- End cap of a drone's battery housing, with the battery's two sockets. 20 a year.
- Datum: the tube's end face and axis; z outward, y down. The tube is aluminium, 138 mm outside, bored to 135 mm for a depth of 24 mm.
- Sockets: M16 × 1.5 with stems 14 mm long, one on the axis and one at y = −32. Each seals under a 19 mm hexagon, and their wires need space behind.
- Two straps that hold the housing's caps together, and one saddle, are fixed to the rim by M6 screws, 7 mm outside the tube's end. The straps are at +y and −y, and the saddle at −x.
- Pressure: 2 bar from outside. Up to 0.35 bar from inside, which pushes the cap off with 500 N.
- Salt water for months. The sockets and screws are stainless steel, and the housing's other cap carries a zinc anode. The cap is opened for service and must seal again.

A round part with precise seal grooves is turned; 6061-T6 matches the tube, so the two don't corrode each other, and anodising protects it, except where the stainless sockets and screws scratch it. There it relies on the zinc anode in the other cap, which works only if the straps and their screws join the caps electrically. The straps are anodised too, and anodising insulates, so it is scraped off them under the screw heads, and the caps' M6 threads are tapped after anodising. A meter shows at assembly whether the caps are joined.

Two O-rings of 3 mm cord seal in the tube's bore, 7 and 15 mm inside its end. The grooves are 130 mm in diameter, which leaves 2.5 mm of height and squeezes the cord by a sixth. Sealing on the bore doesn't depend on how tightly the straps pull.

The rim is 14 mm thick and as wide as the tube. That gives room for three M6 threads, 11 mm deep, in its edge. Behind it the middle is turned out to a floor of 8 mm, which saves weight and still gives the sockets five turns of thread. At 2 bar the floor sees about 1.24 × 0.2 × 52² / 8² = 10 MPa, and a few times that beside the holes.

The 22 mm spigot is hollowed to 124 mm, for the wires. That leaves 3 mm of metal under the grooves.

CAD program (OpenSCAD, mm):

```openscad
// Battery cap.

$fn = 256;
eps = 0.01;

TUBE_D = 138;
TUBE_WALL = 2;
TUBE_BORE = TUBE_D - 2 * TUBE_WALL;
SEAL_BORE = TUBE_BORE + 1;
BATTERY_FLOOR = 8;
CAP_RIM = 14;
CAP_SPIGOT = 22;
CAP_RECESS = 124;
GROOVES = [7, 15];
GROOVE_D = SEAL_BORE - 5;  // the O-rings are squeezed by a sixth
CHARGE_SOCKET = [0, -32];
PITCH = 1;  // M6

CAP_THREADS = [180, 90, -90];  // in the rim, for the saddle and the straps
threads = [[0, 0, 16], [CHARGE_SOCKET[0], CHARGE_SOCKET[1], 16]];

land = SEAL_BORE - 0.2;
width = 4.2;
edge = 1;

// A hole up along z, open at its start.
module hole(d, depth) {
    translate([0, 0, -eps])
        cylinder(d = d, h = depth + eps);
}

// A blind thread, drilled three pitches deeper.
module tapped(d, depth) {
    hole(d, depth);
    hole(d - PITCH, depth + 3 * PITCH);
}

// The spigot with its O-ring grooves, and the rim above it.
module body() {
    rotate_extrude()
        difference() {
            polygon([
                [0, -CAP_SPIGOT],
                [land / 2 - edge, -CAP_SPIGOT],
                [land / 2, -CAP_SPIGOT + edge],
                [land / 2, 0],
                [TUBE_D / 2, 0],
                [TUBE_D / 2, CAP_RIM - edge],
                [TUBE_D / 2 - edge, CAP_RIM],
                [0, CAP_RIM]
            ]);
            for (g = GROOVES)
                translate([GROOVE_D / 2, -g - width / 2])
                    square([TUBE_D - GROOVE_D, width]);
        }
}

difference() {
    body();

    translate([0, 0, -CAP_SPIGOT])
        hole(CAP_RECESS, CAP_SPIGOT);
    hole(CAP_RECESS - 20, CAP_RIM - BATTERY_FLOOR);

    for (a = CAP_THREADS)
        rotate([0, 0, a])
            translate([TUBE_D / 2, 0, CAP_RIM / 2])
                rotate([0, -90, 0])
                    tapped(6, 11);

    for (t = threads)
        translate([t[0], t[1], 0])
            hole(t[2], CAP_RIM + eps);
}
```
